On the left of a robot's shoulder, a motor's end and a moving coil of cables lie in an open cheek. The part encloses them and keeps out coolant spray (IP65).

Positions are from the shoulder pivot, x to the rear, y up.
- Seat: a flat oval, half axes 99 and 78 mm, centred at (7, −12), long axis at 125°.
- Six M4 threads, 9 mm deep, at (71.9, −74.3), (79.2, 4.2), (26.7, 63.9), (−51.1, 57.8), (−69.2, −15.0) and (−28.1, −78.2).
- The motor's end, 54 mm across at the pivot, stands 5 mm out of the seat plane. The cables stand out about 6 mm.
- The shoulder's opening ends 7 mm inside the seat's edge and leaves metal round the threads.
- Nothing more than 35 mm out of the seat plane.
- Removed for service; may be knocked by workpieces.
- Needed: 400 a year.

A shallow dome clears the motor and sheds coolant. It is sand cast in A356, which stands knocks and suits 400 a year, then faced, rebated and drilled.

The dome follows the oval seat and rises 16.5 mm. With a 4 mm wall that leaves 12.5 mm inside, so the motor's end has 7.5 mm to spare and the cables less. The crown is nearly flat over the middle, because the coil needs its height well away from the pivot too.

The screws stand close to the edge. Metal is left round each, and 8.5 mm recesses sink the heads into the dome, to 4 mm above the seat.

A rebate 1.3 mm deep holds 2 mm closed-cell foam. It reaches to 1.5 mm from the edge, and that rim seats on the shoulder and sets the squeeze. The screws pull inside the rim, over the foam, with 2.7 mm of metal under their heads, so they are tightened to 1.5 N m and no more: hard pulling would bend the cover there. The hollow ends 7 mm inside the edge, like the shoulder's opening, so the foam has metal on both sides.

CAD program (build123d, mm):

```python
"""Left shoulder cover."""

import math
from collections import namedtuple
from functools import cache
from build123d import *

LEAD_IN = 0.5
FOAM_W = 5.5
REBATE = 1.3
CLEARANCE = {3: 3.4, 4: 4.5, 5: 5.5, 6: 6.6}
CHEEK_ROWS = [(0, 7, -29, 120, 94, 110), (67, 7, -26, 116, 91, 112), (101, 8, -19, 107, 85, 120), (115, 7, -12, 99, 78, 125)]  # sections of the shoulder's cheek: distance out from the robot's middle, centre from the shoulder pivot (J2), half axes, slant; the last is the seat
SHOULDER_RIM = 7
DOME_POLES = [(0, 1), (7, 11.5), (22, 16.5), (46, 16.5)]  # of the cover's crown: drawn in by, height
SHOULDER_SCREW_ANGLES = (14, 72, 124, 186, 243, 292)
COVER_WALL = 3.5
COVER_GRIP = {4: 4, 3: 5}
Flange = namedtuple("Flange", "pilot d circle screws first_hole screw")
HUB = {"J2": Flange(106, 127, 117, 12, 15, 5), "J3": Flange(95, 117, 106, 12, 15, 4)}


def sin(angle):
    return math.sin(math.radians(angle))


def cos(angle):
    return math.cos(math.radians(angle))


def turn(points, angle):
    return [(x * cos(angle) - y * sin(angle), x * sin(angle) + y * cos(angle)) for x, y in points]


SHOULDER_SEAT, *DOME_CENTRE, DOME_A, DOME_B, DOME_SLANT = CHEEK_ROWS[-1]
SHOULDER_SCREWS = [(round(DOME_CENTRE[0] + x, 1), round(DOME_CENTRE[1] + y, 1))
                   for x, y in turn([((DOME_A - 8) * cos(a), (DOME_B - 6) * sin(a)) for a in SHOULDER_SCREW_ANGLES], DOME_SLANT - 180)]
Bore = namedtuple("Bore", "name face steps")  # steps from the face inward: diameter, depth, whether it is a fit; the last runs out
Holes = namedtuple("Holes", "name face points d depth kind thread", defaults=("drill", None))  # kind: drill, flat, ream, tap, or seat (a 118 degree cone)
Groove = namedtuple("Groove", "name face points width depth")  # straight between two points, or an arc through three


def through(name, face, points, size, wall):
    return Holes(name, face, points, CLEARANCE[size], wall + 0.5)


def sunk(name, points, size, grip, recess_d, height):
    """Screw holes of a cover, with recesses for the heads."""
    return [Holes(name + " recesses", Plane.XY.offset(height), points, recess_d, height - grip, "flat"), through(name + " holes", Plane.XY.offset(grip), points, size, grip)]


def broken(corners):
    """A turned outline (r, z); a third number chamfers that corner."""
    points = []
    for before, (r, z, *size), after in zip(corners[-1:] + corners, corners, corners[1:] + corners[:1]):
        for other in (before, after) if size else ():
            share = size[0] / math.dist((r, z), other[:2])
            points.append((r + (other[0] - r) * share, z + (other[1] - z) * share))
        if not size:
            points.append((r, z))
    return points


def turned(corners, at=Plane.XY, mode=Mode.ADD):
    with BuildSketch(Plane(at.origin, at.x_dir, -at.y_dir)) as half:
        Polygon(*broken(corners), align=None)
    revolve(half.sketch.faces(), Axis(at.origin, at.z_dir), mode=mode)


def prism(sketch, z0, z1, at=Plane.XY, mode=Mode.ADD):
    extrude(at.offset(z0) * sketch, z1 - z0, dir=at.z_dir, mode=mode)


def discs(d, points=((0, 0),)):
    with BuildSketch() as outline:
        with Locations(*points):
            Circle(d / 2)
    return outline.sketch


def bore_outline(steps):
    corners, top = [(0, 1)], -1
    for d, depth, fit in steps:
        corners += [(d / 2 + LEAD_IN - min(top, 0), -top), (d / 2, -max(top, 0) - LEAD_IN)] if fit else [(d / 2, -top)]
        corners.append((d / 2, -depth))
        top = depth
    return corners + [(0, -top)]


@cache
def hole_form(d, depth, kind, thread):
    point = d / 2 * math.tan(math.radians({"flat": 0, "seat": 31}.get(kind, 20)))
    mouth = [(thread[0] / 2, 0), (thread[0] / 2, -thread[1]), (d / 2, -thread[1])] if thread else [(d / 2, 0)]
    with BuildPart() as form:
        turned([(0, 0), *mouth, (d / 2, -depth), (0, -depth - point)])
    return form.part


def groove_outline(groove):
    with BuildSketch() as outline:
        if len(groove.points) == 3:
            SlotArc(Edge.make_three_point_arc(*groove.points), groove.width)
        else:
            SlotCenterPoint((Vector(groove.points[0]) + groove.points[1]) / 2, groove.points[1], groove.width)
    return outline.sketch


def machine(features):
    for feature in features:
        if isinstance(feature, Bore):
            turned(bore_outline(feature.steps), feature.face, Mode.SUBTRACT)
        elif isinstance(feature, Groove):
            prism(groove_outline(feature), -feature.depth, 0, feature.face, Mode.SUBTRACT)
    add([place * hole_form(*f[3:]) for f in features if isinstance(f, Holes) for place in places(f.face.location, f.points)], mode=Mode.SUBTRACT)


def places(frame, points, z=0):
    return [frame * Pos(x, y, z) for x, y in points]


def oval(x, y, a, b, slant):
    with BuildSketch() as outline:
        with Locations((x, y)):
            Ellipse(a, b, rotation=slant)
    return outline.sketch


def dome_oval(inset):
    return oval(*DOME_CENTRE, DOME_A - inset, DOME_B - inset, DOME_SLANT)


def shoulder_window():
    with BuildSketch() as window:
        add(dome_oval(SHOULDER_RIM))
        with Locations(*SHOULDER_SCREWS):
            Circle(6.5, mode=Mode.SUBTRACT)
        Circle(HUB["J2"].d / 2 + 1.5)
    return window.sketch


SHOULDER_COVER_FEATURES = sunk("cover screw", SHOULDER_SCREWS, 4, COVER_GRIP[4], 8.5, 13)


def shoulder_cover_shape(stock=0):
    with BuildPart() as dome:
        with BuildPart(mode=Mode.PRIVATE) as round_dome:
            with BuildSketch(Plane.XZ):
                with BuildLine():
                    crown = Bezier(*((DOME_B - inset, z) for inset, z in DOME_POLES))
                    Polyline(crown @ 1, (0, DOME_POLES[-1][1]), (0, -5), (DOME_B, -5), crown @ 0)
                make_face()
            revolve(axis=Axis.Z)
        add(Pos(*DOME_CENTRE) * Rot(0, 0, DOME_SLANT) * round_dome.part.transform_geometry(Matrix([[DOME_A / DOME_B, 0, 0, 0], [0, 1, 0, 0], [0, 0, 1, 0]])))
        split(bisect_by=Plane.XY.offset(-stock))
    return dome.part


def shoulder_cover_rebate():
    return dome_oval(SHOULDER_RIM - FOAM_W)


def shoulder_cover_room():
    with BuildPart() as room:
        add(Pos(0, 0, -COVER_WALL - 0.5) * shoulder_cover_shape())
        prism(shoulder_window() - discs(12.5, SHOULDER_SCREWS), -3, 30, mode=Mode.INTERSECT)
    return room.part


@cache
def make_left_shoulder_cover():
    with BuildPart() as cover:
        add(shoulder_cover_shape())
        add(shoulder_cover_room(), mode=Mode.SUBTRACT)
        prism(shoulder_cover_rebate(), -1, REBATE, mode=Mode.SUBTRACT)
        machine(SHOULDER_COVER_FEATURES)
    return cover.part


result = make_left_shoulder_cover()
```
